This is one of the two side plates of a 750 kg lever hoist, the one that also carries the brake's pawls. Take the sheave axis as origin.

It must hold:
- the sheave's bush, 34 mm outside, at the origin
- the top hook's pin, 12 mm ends, at (20, 56)
- four M8 stay ends at (±40, ±48)
- two roller journals, 8 mm, at (-30.6, 25.7) and (30.6, -25.7)
- a stripper tenon, 12 x 4.8 mm, 41 mm out at 230 degrees, its long side radial
- two fixed pawl pins, 8 mm, at (-10, 44) and (10, -44)
- two pawl spring ends of 1 mm wire at (-3.6, 29.8) and (3.6, -29.8).

Half the load, 3.7 kN, passes from bush to hook pin, and half as much again at proof. Each pawl pin takes about 0.6 kN. Expect damp and dust. We need 20,000 a year.

The plate carries 3.7 kN in its own plane between two holes, so a flat blank does the job. I use S355, 4.76 mm thick, blanked and pierced, then zinc plated.

The hook pin bears with 3,680 / (12 x 4.76) = 64 MPa. About 7 mm of metal remains between its hole and the nearest edge, more than one thickness, which also suits piercing. The outline, about 98 x 140 mm, wraps the stays and rises to a rounded peak over the hook pin.

Bush seat and pin hole are finished after piercing, since they set the line of the load. Stay and roller holes have 0.2 mm of play and the pawl pin holes 0.1 mm. The slot for the tenon has round ends and is longer than the tenon, so the square corners go in. The 1.3 mm spring holes are far too small to punch through this thickness and are drilled.

The model, in CadQuery:

```python
"""Brake plate."""

import math

import cadquery as cq

PLAY = 0.2  # of a pin in a punched hole, or between faces


def polar(radius, angle):
    return (radius * math.cos(math.radians(angle)), radius * math.sin(math.radians(angle)))


PLATE_T = 4.76
PLATE = [(-49, 54.7, 9), (17, 73.5, 20), (49, 53.6, 9), (49, -54.6, 9), (0, -69.5, 40), (-49, -54.6, 9)]
STAY_X = 40
STAY_Y = 48
STAY_THREAD = 8
STAY_HOLE = STAY_THREAD + PLAY
STAYS = [(x, y) for x in (-STAY_X, STAY_X) for y in (-STAY_Y, STAY_Y)]
TOP_PIN = (20, 56)
TOP_PIN_END_D = 12
HANG = 50  # direction of the top hook when the hoist hangs under load
ROLLER_PIN = 8
ROLLERS = [polar(40, HANG + side * 90) for side in (1, -1)]
TENON_AT = 41
TENON_W = 12
SHEAVE_BUSH = (30, 34, 6.5, 42)  # bore, seat, length and flange, ISO 3547; the sheave's is shorter than the standard's
BUSH_D = SHEAVE_BUSH[1]
PAWL_AT = (-10, 44)
PAWL_PIN_D = 8
SPRING_COIL_R = 6.4
SPRING_BEND_R = 1.2
SPRING_FOOT = 13
PAWL_SPRING_HOLE, SPRING_HOLE_D = (PAWL_AT[0] + SPRING_COIL_R, PAWL_AT[1] - SPRING_FOOT - SPRING_BEND_R), 1.3


def outline(corners, thickness):
    """A plate from corners (x, y, radius)."""
    body = cq.Workplane("XY").polyline([c[:2] for c in corners]).close().extrude(thickness)
    for x, y, radius in corners:
        body = body.edges(cq.selectors.NearestToPointSelector((x, y, thickness / 2))).fillet(radius)
    return body


TENON_SLOT_W = PLATE_T + 0.6
TENON_SLOT_L = TENON_W - 2 * 0.8 + TENON_SLOT_W


def twice(place):
    return [place, (-place[0], -place[1])]


PLATE_HOLES = [(STAYS, STAY_HOLE), (ROLLERS, ROLLER_PIN + PLAY)]
PLATE_SEATS = [([(0, 0)], BUSH_D), ([TOP_PIN], TOP_PIN_END_D + PLAY)]
own_holes = [(twice(PAWL_AT), PAWL_PIN_D + PLAY / 2), (twice(PAWL_SPRING_HOLE), SPRING_HOLE_D)]

plate = outline(PLATE, PLATE_T)
for places, d in PLATE_HOLES + PLATE_SEATS + own_holes:
    plate = plate.faces(">Z").workplane(origin=(0, 0, 0)).pushPoints(places).hole(d)
plate = (
    plate.faces(">Z")
    .workplane(origin=(0, 0, 0))
    .pushPoints([polar(TENON_AT, HANG + 180)])
    .slot2D(TENON_SLOT_L, TENON_SLOT_W, HANG + 180)
    .cutThruAll()
)

result = plate
```
